This part closes the lower end of a robot gripper's air cylinder. Datum: centre of the gripper's underside, Z up, front face at Y −21 mm.

- Housing pocket: 5 deep, 42.2 wide over the full 42 depth, crossed by a round-ended slot of 56.2 × 30.2; the housing's corners where the two meet are rounded to 3.4. Above it is an oval bore, 52 × 31. M4 threads at X ±12.5, Y ±17.5.
- Piston: rests at Z 8.5 with up to 1,084 N; its cup, 30.4 × 26.4, hangs to Z 2.5.
- Air up to 7 bar: the opening riser ends at X 18.2, Y −15.8, closing risers at X −18.2, Y ±15.8. Rings in the housing seal them at Z 5.
- An adapter plate may feed either side from below at X ±18.2, Y 14, through 3 × 1 O-rings. M3 × 3 grub screws in threadlocker plug the ports that are not used.
- Switches enter 4.2 mm grooves at X ±3, Y −18.7 from below.
- Nothing below Z 0. Coolant spray.
- 1,500 a year.

The cover must hold pressure, stop the piston and carry air sideways, all within 8.5 mm of height. I mill it from 7075 bar and hard anodise it.

A rim rises to Z 8.5, pilots in the bore with 0.06 mm of play and takes the piston. Its groove is 1.15 mm deep from the bore wall, so a 1.5 mm O-ring is squeezed 23% while the flange sits metal to metal. Inside the rim the cover is hollow down to a 2.2 mm floor, which clears the cup by 0.3 mm. At 7 bar that floor sees about 0.49 × 0.7 × 27² / 2.2² = 52 MPa at the middle of its long sides.

The four screws carry 1,084 / 4 = 271 N each. Notches 3 mm high sink their low heads and leave 2 mm of metal. A cross drilling from the front breaks into the hollow and brings in the opening air; one from the back serves the base port. The outer ends of both are tapped M3 and plugged with the same grub screws. A notch 10.5 mm wide in the front edge lets both switches in.

CAD program (CadQuery, mm):

```python
"""Bottom cover."""

from math import radians, tan
import cadquery as cq

DEPTH = 42
FRONT = -DEPTH / 2
BACK = DEPTH / 2
LEAD_IN = 0.3
PISTON_Z = 8.5
CUP_H = 6
COVER_T = 5
BORE_L = 52
BORE_W = 31
BORE_R = 13
COVER_L = 42
COVER_LAP = 2
COVER_CORNER_R = 3.5
COVER_SCREW_X, COVER_SCREW_Y, NOTCH_W, NOTCH_H = 12.5, 17.5, 7.5, 3
LEAD_NOTCH_W, LEAD_NOTCH_Y, LEAD_NOTCH_R = 10.5, FRONT + 4.5, 1.6  # lets the switches into their grooves
RIM_W, RIM_PLAY, COVER_FLOOR = 2, 0.06, PISTON_Z - CUP_H - 0.3
RIM_GLAND_DEEP = 1.15
RIM_GLAND_W = 2
RIM_GLAND_Z = 6.6
AIR_X = 18.6
DUCT_Z = 2.7
DUCT_L = 13
RISER_X = 18.2
RISER_Y = 15.8
BASE_PORT_Y = 14
UP = (0, 0, 1)
DOWN = (0, 0, -1)
IN = (0, 1, 0)
OUT = (0, -1, 0)
PITCH = {2.5: 0.45, 3: 0.5, 4: 0.7, 5: 0.8}
POINT = tan(radians(20)) / 2  # height of a 140 degree drill point for each mm of diameter
BOTH = (1, -1)
COVER_SCREWS = [(i * COVER_SCREW_X, j * COVER_SCREW_Y) for i in BOTH for j in BOTH]
RISERS = [(-RISER_X, RISER_Y), (RISER_X, -RISER_Y)]
BASE_PORTS = [(i * RISER_X, BASE_PORT_Y) for i in BOTH]


def level(places, z):
    return [(x, y, z) for x, y in places]


def turned(at, way, profile):
    """Hole tools of one (radius, depth) profile, one at each place."""
    tool = cq.Workplane("XZ").polyline(profile).close().revolve(360, (0, 0, 0), (0, 1, 0)).val()
    return cq.Workplane().newObject(
        [tool.moved(cq.Location(cq.Plane(p, (1, 0, 0), way))) for p in at]
    )


def drilled_holes(at, way, d, depth):
    return turned(at, way, [(0, 0), (d / 2, 0), (d / 2, depth), (0, depth + d * POINT)])


def tapped_holes(at, way, d, depth, drilled):
    core = d - PITCH[d]
    return turned(
        at,
        way,
        [
            (0, 0),
            (d / 2, 0),
            (d / 2, depth),
            (core / 2, depth),
            (core / 2, drilled),
            (0, drilled + core * POINT),
        ],
    )


COVER_HOLES = drilled_holes(level(COVER_SCREWS, COVER_T), DOWN, 4.3, COVER_T)
COVER_PORTS = tapped_holes(level(BASE_PORTS, 0), UP, 3, 3.15, 3.9)
FRONT_DUCT = tapped_holes([(AIR_X, FRONT, DUCT_Z)], IN, 3, 4, DUCT_L)
BACK_DUCT_THREAD = tapped_holes([(AIR_X, BACK, DUCT_Z)], OUT, 3, 3.9, 4.7)
BACK_DUCT = drilled_holes([(AIR_X, BACK, DUCT_Z)], OUT, 2, DUCT_L)  # from the opening base port
COVER_INLETS = drilled_holes(level(RISERS, COVER_T), DOWN, 2.5, 2.9)


def oval(z, grow=0):
    """The cylinder's section of four tangent arcs, grown all round, at height z."""
    centre, half = BORE_L / 2 - BORE_R, BORE_W / 2
    flank_r = (centre**2 + half**2 - BORE_R**2) / (2 * (half - BORE_R))
    reach = (BORE_R + grow) / (flank_r - BORE_R)
    x, y = centre * (1 + reach), (flank_r - half) * reach
    return (
        cq.Workplane("XY", origin=(0, 0, z))
        .moveTo(x, -y)
        .threePointArc((BORE_L / 2 + grow, 0), (x, y))
        .threePointArc((0, half + grow), (-x, y))
        .threePointArc((-BORE_L / 2 - grow, 0), (-x, -y))
        .threePointArc((0, -half - grow), (x, -y))
        .close()
    )


# The cross that lies between the housing's four feet
slot_w = 2 * (BORE_R + COVER_LAP)
cover = (
    cq.Workplane("XY")
    .rect(COVER_L, DEPTH)
    .extrude(COVER_T)
    .union(cq.Workplane("XY").slot2D(BORE_L - 2 * BORE_R + slot_w, slot_w).extrude(COVER_T))
    .edges("|Z")
    .filter(lambda e: 1 < abs(e.Center().y) < BORE_W / 2)
    .fillet(COVER_CORNER_R)
)
lead_notch = (
    cq.Workplane("XY", origin=(0, FRONT, 0))
    .rect(LEAD_NOTCH_W, 2 * (LEAD_NOTCH_Y - FRONT))
    .extrude(COVER_T)
    .edges("|Z")
    .fillet(LEAD_NOTCH_R)
)
cover = cover.cut(lead_notch)

# The rim pilots in the bore, carries the O-ring and stops the piston
cover = (
    cover.union(oval(COVER_T, -RIM_PLAY).extrude(PISTON_Z - COVER_T))
    .faces(">Z")
    .edges()
    .chamfer(LEAD_IN)
)
gland_bottom = RIM_GLAND_Z - RIM_GLAND_W / 2
gland = (
    oval(gland_bottom)
    .extrude(RIM_GLAND_W)
    .cut(oval(gland_bottom, -RIM_GLAND_DEEP).extrude(RIM_GLAND_W))
)
cover = cover.cut(gland).cut(oval(COVER_FLOOR, -RIM_W).extrude(PISTON_Z))

# Round-ended notches that run from each screw out through the front or back edge
edge_notches = (
    cq.Workplane("XY")
    .pushPoints([(x, y + NOTCH_W * (1 if y > 0 else -1)) for x, y in COVER_SCREWS])
    .slot2D(3 * NOTCH_W, NOTCH_W, 90)
    .extrude(NOTCH_H)
)
cover = cover.cut(edge_notches)

for holes in (COVER_HOLES, COVER_PORTS, FRONT_DUCT, BACK_DUCT_THREAD, BACK_DUCT, COVER_INLETS):
    cover = cover.cut(holes)

result = cover
```
